The plug end of an electronics housing needs something solid to screw into. Design that anchor. Datum: x inward from the edge of a bracket's foot, y from the unit's centre plane, z from the meter body's top.

- It lies on the foot, a 2.5 mm steel plate 15 mm long, and shares its two M2.5 × 8 screws into the body, at x 10, y −2 and 7.
- The housing's end wall, 2.4 mm thick, has its inner face at x −1.07. Two M2.5 × 8 screws come through it at y ±2.8, z 5. From z 7.5 up, the plug's seat thickens it inward to x −0.4, over y ±6.
- The bracket's bend ends at y −5.35; the housing's side wall is at y 10.9.
- The plug starts at z 8.1. A socket for its nut, at x 9.1, sweeps down to z 6.8.

A 100 N push at the housing's top, 44 mm up, tips it about an edge 12.5 mm from the screws. With 63% at this end, they pull upward with 100 × 44/12.5 × 0.63 = 220 N. Indoor use; 1,500 a year.

The anchor turns two horizontal screws into two vertical ones within 4.7 mm of height. It is sawn from aluminium 6061-T6 flat bar and milled, which needs no special tool, then tumbled.

It measures 15 × 15.4 × 4.7 mm. The width fills the space between the bracket's bend and the housing wall, with 0.15 and 0.7 mm to spare. Along x, the housing's threads are drilled 7.5 mm deep, and 1.2 mm of metal remains before the counterbores of the vertical screws.

From x 6.4 the top is 0.4 mm lower, at z 6.8, to let the nut's socket pass. The counterbores sink the 2.5 mm screw heads flush with this step and leave 1.8 mm beneath them.

That is the weakest section. The 220 N pull acts 11 mm in front of it: 2,420 N mm on a section modulus of about 20 mm³ gives 120 MPa, under half of the alloy's yield strength of about 275 MPa.

In front of the step the top is at z 7.2, which gives it 0.3 mm of play under the plug's seat. The two overlap by 0.67 mm along x, and an anchor 5 mm high would reach the seat at z 7.5: a slightly thick foot or anchor would then keep the housing from sliding home. Above the housing's threads, 0.95 mm of metal remains.

The part in FreeCAD (millimetres):

```python
"""Anchor. It lies on the plug bracket's foot, under the same screws."""

import FreeCAD as App
import Part
from FreeCAD import Vector

SMALL_Y = 7
SMALL_CLEAR = 2.7
RIBBED_WALL = 2.4
HOUSING_SCREW_PITCH, HOUSING_SCREW_Z = 5.6, 5  # under the plug
PLUG_SEAT = 3.2
PLUG_FLANGE = 0.4
BRACKET_T = 2.5
PLUG_BRACKET_FEET = [(10, -2), (10, SMALL_Y)]
ANCHOR, ANCHOR_Y = (15, 15.4, 4.7), 2.5  # its top has 0.3 of play under the plug's seat
ANCHOR_TAP = {"d": 2.5, "length": 6.5, "core": 2.05, "drilled": 7.5}  # takes the housing's screws
ANCHOR_X, ANCHOR_STEP, ANCHOR_SINK = RIBBED_WALL + 0.13 - PLUG_SEAT - PLUG_FLANGE, 0.4, (4.8, 2.9)


def tapped(thread, mouth, way):
    thread_hole = Part.makeCylinder(thread["d"] / 2, thread["length"], mouth, way)
    core_hole = Part.makeCylinder(thread["core"] / 2, thread["drilled"], mouth, way)
    return thread_hole.fuse(core_hole)


corner = Vector(ANCHOR_X, ANCHOR_Y - ANCHOR[1] / 2, BRACKET_T)
top = BRACKET_T + ANCHOR[2]
down = Vector(0, 0, -1)

part = Part.makeBox(*ANCHOR, corner)
# room for a socket on the plug's nut
part = part.cut(Part.makeBox(*ANCHOR, corner + Vector(ANCHOR_TAP["drilled"], 0, ANCHOR[2] - ANCHOR_STEP)))

holes = []
for x, y in PLUG_BRACKET_FEET:
    holes.append(Part.makeCylinder(SMALL_CLEAR / 2, ANCHOR[2] + 1, Vector(x, y, top), down))
    holes.append(Part.makeCylinder(ANCHOR_SINK[0] / 2, ANCHOR_SINK[1], Vector(x, y, top), down))
for y in (-HOUSING_SCREW_PITCH / 2, HOUSING_SCREW_PITCH / 2):
    holes.append(tapped(ANCHOR_TAP, Vector(ANCHOR_X, y, HOUSING_SCREW_Z), Vector(1, 0, 0)))

for hole in holes:
    part = part.cut(hole)

result = part.removeSplitter()
Part.show(result)
```
